At full stroke something on the lower end of the lift plunger must catch under the cylinder's gland. 60 a year.

Datum: the plunger's lower end, up positive. The plunger is 50 mm chromed bar. Its end is only sawn, with an M12 thread 28 deep on its axis, and we can't turn it. The barrel's bore is 58 mm. After the full stroke, the gland's end face must be met 8 mm above the datum; that face is a ring from 51.6 to 59.9 mm. With the plunger down, the cylinder's foot is 35 mm below the datum.

The oil around the plunger has to get past as it moves, at 12 mm/s. If the lift is driven into the stop, the force is 26.5 kN. The part runs in hydraulic oil and must not scratch the barrel.

The stop face lies above the plunger's end, so the collar is a cup. A 50.1 mm recess, 8 mm deep, takes the sawn end and centres on the bar's finished outside. Its rim is the stop.

Outside it is 57.5 mm, 0.25 mm clear of the barrel all round. Two flats 54 mm apart widen the way for the oil to about 92 mm², so it passes at under 0.1 m/s.

One M12 screw holds it. If oil gets under the plunger's end, the screw sees the whole 26.5 kN, 314 MPa on 84 mm². Its head is sunk 14 mm into the underside. Sink, 18 mm floor and cup make 40 mm, which leaves 3 mm to the foot.

On the gland the rim presses with about 58 MPa. Ductile iron bears that and is kind to a steel barrel. It is turned from bar, and the flats are milled.

The model, in CadQuery:

```python
"""Plunger collar. Its underside lies on z = 0, up positive; the brief's datum, the plunger's lower end, is at z = 32."""

import cadquery as cq

CLEAR = {3: 3.4, 4: 4.5, 5: 5.5, 6: 6.6, 8: 9, 10: 11, 12: 13.5, 16: 17.5}  # clearance holes
LEAD = 0.5  # lead-in chamfers
PLUNGER_D = 50
BARREL_D = 70
BARREL_T = 6
BARREL_BORE = BARREL_D - 2 * BARREL_T
COLLAR_L = 40
COLLAR_CUP = 8
COLLAR_FLATS = 54
COLLAR_SINK = 14


r, cup, floor = BARREL_BORE / 2 - 0.25, PLUNGER_D / 2 + 0.05, COLLAR_L - COLLAR_CUP

flats = cq.Workplane("XY").rect(BARREL_D, COLLAR_FLATS).extrude(COLLAR_L)

result = (
    cq.Workplane("XZ")
    .polyline([
        (10, 0),
        (r - 1, 0),
        (r, 1),
        (r, COLLAR_L),
        (cup + LEAD, COLLAR_L),
        (cup, COLLAR_L - LEAD),
        (cup, floor),
        (CLEAR[12] / 2, floor),
        (CLEAR[12] / 2, COLLAR_SINK),
        (10, COLLAR_SINK),
    ])
    .close()
    .revolve(360, (0, 0, 0), (0, 1, 0))
    .intersect(flats)  # the oil passes these flats
)
```
